Datum: the motor's flange face; plus is toward the pulley.
- Job: carries a servo rotor, brake and resolver, and drives a belt pulley directly.
- Pulley: hub DIN 5480, 10 x 0.75 x 30 x 12, seats at 0; the shaft ends at +23; M4 end screw.
- Front bearing: 15 mm bore, from -9 to -20.
- Rotor pack: 16.02 mm bore, -29 to -69, driven by a key 5 x 5 x 32 mm. A 3 mm ring of 16 mm bore is pressed on at each end.
- Brake hub: 13 mm bore, -94 to -123.5.
- Rear bearing: 12 mm bore, to -133.5; then a 12.1 mm spacer to -142.7.
- Resolver rotor: 9.5 mm bore, to -158.7. An M4 end screw clamps everything from here to the brake hub's front.
- Loads: 300 N belt pull at +15, 4.15 N m peak, 6,000 rpm.
- 20,000 a year.

Seats that step down toward the rear let the rotor, brake hub, rear bearing and resolver go on from that end. The shaft is turned from C45, which can be induction hardened at the spline. Bearing and press seats are ground between centres.

- A 19 mm shoulder from -20 to -26 stops the front bearing on one side and the rotor's front ring on the other.
- The step at -94 is the one stop for the clamped rear stack. The 12 mm seat ends 1 mm inside the spacer, and the tail ends 1 mm inside the resolver, so the screw's force goes through the parts.
- The hob needs run-out, so a neck 8.1 mm across lies behind the teeth. Its 0.9 mm fillet ends within 10 mm diameter and clears the hub's chamfer.
- Bending in the neck is 300 × 15/52 mm³ = 86 MPa. With peak torque the combined stress is 110 MPa.

CAD program (CadQuery, mm):

```python
"""Shaft."""

import math
import cadquery as cq

FRONT_L = 75.5
MIDDLE_L = 61
GASKET_GAP = 1.2
MIDDLE_Z = -FRONT_L
REAR_Z = MIDDLE_Z - MIDDLE_L - GASKET_GAP
FRONT_BEARING = (15, 35, 11)    # bore, outside, width
REAR_BEARING = (12, 32, 10)
FRONT_BEARING_Z = -9            # its front face
SHOULDER_T = 3
REAR_BEARING_Z = MIDDLE_Z - MIDDLE_L + SHOULDER_T + REAR_BEARING[2]
CLAMP_GAP = 1                   # room behind clamped parts, so that the screws bear on the stack
SHEET_T, SHEETS = 0.5, 80       # each pack is made up to its length within 0.3, by a sheet more or less
STACK_L = SHEETS * SHEET_T
STACK_Z = -29                   # front face of the rotor pack
CORE_BORE = 16
RING_T = 3
KEY_W, KEY_L, KEY_DEPTH = 5, 32, 3      # DIN 6885 A
PRESS_FIT = 0.04
HUB_FIT = 0.025
JOURNAL_FIT = 0.01
SHAFT_OUT, SPLINE_SIZE, MODULE, FLANK_ANGLE, TEETH = 23, 10, 0.75, 30, 12
SPLINE_D, ROOT_D = SPLINE_SIZE - 0.2 * MODULE, SPLINE_SIZE - 2.4 * MODULE
PROFILE_SHIFT = (SPLINE_SIZE - MODULE * (TEETH + 1.1)) / 2
FLANK_PLAY = 0.02
TOOTH_T = math.pi * MODULE / 2 + 2 * PROFILE_SHIFT * math.tan(math.radians(FLANK_ANGLE)) - FLANK_PLAY       # 1.26 on the pitch circle
RUN_OUT_D, SPLINE_FILLET = 8.1, 0.9     # a hub's teeth pass the neck, and its chamfer clears the fillet, which ends within 10 across
SPLINE_FROM = 7.5               # a hob of 20 mm that stops here clears the collar; the neck is longer for it
COLLAR_D, SHOULDER_SHAFT_D, NECK_D, HUB_SEAT_D, TAIL_SEAT_D = 14.9, 19, 15, 13, 9.5
HUB_SEAT_L = 12
BRAKE_HUB_L = 29.5
RESOLVER_L = 16
RESOLVER_Z = -5
SCREWS = {2: (3.8, 2, 0.4, 1.6, 2.4), 3: (5.5, 3, 0.5, 2.5, 3.4), 4: (7, 4, 0.7, 3.3, 4.5)}
END_THREAD = 10.5


def tan(degrees):
    return math.tan(math.radians(degrees))


def polar(r, degrees):
    return r * math.cos(math.radians(degrees)), r * math.sin(math.radians(degrees))


def turned(points):
    """A closed outline of (radius, z), revolved about Z."""
    return cq.Workplane("XZ").polyline(points).close().revolve(360, (0, 0, 0), (0, 1, 0))


def drilled_depth(size, thread):
    """Full-diameter depth of the tap drill's hole: two pitches past the thread."""
    return thread + 2 * SCREWS[size][2]


def tapped(size, thread, centre_d):
    """A blind tapped hole with a 60 degree centre, from z = 0 down, with its drill's point."""
    core, deep = SCREWS[size][3] / 2, drilled_depth(size, thread)
    return turned([(0, 0), (centre_d / 2, 0), (size / 2, -(centre_d - size) / 2 / tan(30)), (size / 2, -thread),
                   (core, -thread), (core, -deep), (0, -deep - core * tan(20))])


RING_Z = STACK_Z + RING_T       # the shoulder that the rotor pack stands on
HUB_FRONT_Z = REAR_BEARING_Z + BRAKE_HUB_L
RESOLVER_FRONT_Z = REAR_Z + RESOLVER_Z
SHAFT_END_Z = RESOLVER_FRONT_Z - RESOLVER_L + CLAMP_GAP
KEY_Z = STACK_Z - STACK_L / 2
KEY_FLOOR = CORE_BORE / 2 - KEY_DEPTH
SHAFT_FRONT = [(COLLAR_D, FRONT_BEARING_Z + 0.5), (FRONT_BEARING[0] + JOURNAL_FIT, FRONT_BEARING_Z - FRONT_BEARING[2])]
SHAFT_REAR = [(CORE_BORE + PRESS_FIT, STACK_Z - STACK_L - RING_T - 1), (NECK_D, HUB_FRONT_Z), (HUB_SEAT_D + HUB_FIT, HUB_FRONT_Z - HUB_SEAT_L),
              (REAR_BEARING[0] + JOURNAL_FIT, RESOLVER_FRONT_Z + CLAMP_GAP), (TAIL_SEAT_D - 0.02, SHAFT_END_Z)]
EDGE = 0.3                      # chamfers on the shaft's steps
NOSE_L, NOSE_D, CENTRE_D = 1.8, 7.6, 5.5
RAMP_ANGLE = 20
NECK_Z = SPLINE_FROM - (ROOT_D - RUN_OUT_D) / 2 / tan(RAMP_ANGLE)
RAMP_Z = SPLINE_FROM + (SPLINE_D - ROOT_D) / 2 / tan(RAMP_ANGLE)


def shaft_steps():
    """(diameter, front, rear, chamfer) of each seat behind the shoulder; a low step is all chamfer."""
    starts, drops = [RING_Z] + [end for _, end in SHAFT_REAR], [(a[0] - b[0]) / 2 for a, b in zip(SHAFT_REAR, SHAFT_REAR[1:])] + [EDGE]
    return [(d, start, end, drop if drop < 2 * EDGE else EDGE) for (d, end), start, drop in zip(SHAFT_REAR, starts, drops)]


def tooth_space():
    """One gap of the spline, about +X."""
    pitch_r, alpha = MODULE * TEETH / 2, math.radians(FLANK_ANGLE)
    base_r, root_r = pitch_r * math.cos(alpha), ROOT_D / 2
    half_gap = (math.pi * MODULE - TOOTH_T) / 2 / pitch_r

    def flank(r):
        roll = math.acos(base_r / r)
        return polar(r, math.degrees(half_gap - (math.tan(alpha) - alpha) + math.tan(roll) - roll))

    points = [flank(r) for r in (root_r + 0.04, pitch_r + 0.1, SPLINE_D / 2 + 0.2)]
    other = [(x, -y) for x, y in points]
    return (
        cq.Workplane("XY", origin=(0, 0, NECK_Z))
        .moveTo(*points[0])
        .threePointArc(points[1], points[2])
        .lineTo(*other[2])
        .threePointArc(other[1], other[0])
        .threePointArc((root_r, 0), points[0])
        .close()
        .extrude(SHAFT_OUT - NECK_Z)
    )


outline = [(0, SHAFT_OUT), (NOSE_D / 2, SHAFT_OUT), (SPLINE_D / 2, SHAFT_OUT - NOSE_L), (SPLINE_D / 2, RAMP_Z), (RUN_OUT_D / 2, NECK_Z), (RUN_OUT_D / 2, 0),
           (COLLAR_D / 2 - EDGE, 0), (COLLAR_D / 2, -EDGE), (COLLAR_D / 2, SHAFT_FRONT[0][1] + EDGE), (SHAFT_FRONT[1][0] / 2, SHAFT_FRONT[0][1]),
           (SHAFT_FRONT[1][0] / 2, SHAFT_FRONT[1][1]), (SHOULDER_SHAFT_D / 2, SHAFT_FRONT[1][1]), (SHOULDER_SHAFT_D / 2, RING_Z)]
for d, start, end, edge in shaft_steps():
    outline += [(d / 2, start), (d / 2, end + edge), (d / 2 - edge, end)]
outline = [*dict.fromkeys((round(r, 4), z) for r, z in outline), (0, SHAFT_END_Z)]

# the corner between the neck and the collar is rounded
shaft = (
    turned(outline)
    .edges(cq.selectors.BoxSelector((-5, -5, -0.1), (5, 5, 0.1), boundingbox=True))
    .fillet(SPLINE_FILLET)
)

keyway = (
    cq.Workplane(cq.Plane(origin=(KEY_FLOOR, 0, KEY_Z), xDir=(0, 0, 1), normal=(1, 0, 0)))
    .slot2D(KEY_L, KEY_W)
    .extrude(KEY_W)
)
shaft = shaft.cut(keyway)

gap = tooth_space()
for i in range(TEETH):
    shaft = shaft.cut(gap.rotate((0, 0, 0), (0, 0, 1), i * 360 / TEETH))

end_hole = tapped(4, END_THREAD, CENTRE_D)
shaft = shaft.cut(end_hole.translate((0, 0, SHAFT_OUT)))
shaft = shaft.cut(end_hole.rotate((0, 0, 0), (1, 0, 0), 180).translate((0, 0, SHAFT_END_Z)))

result = shaft
```
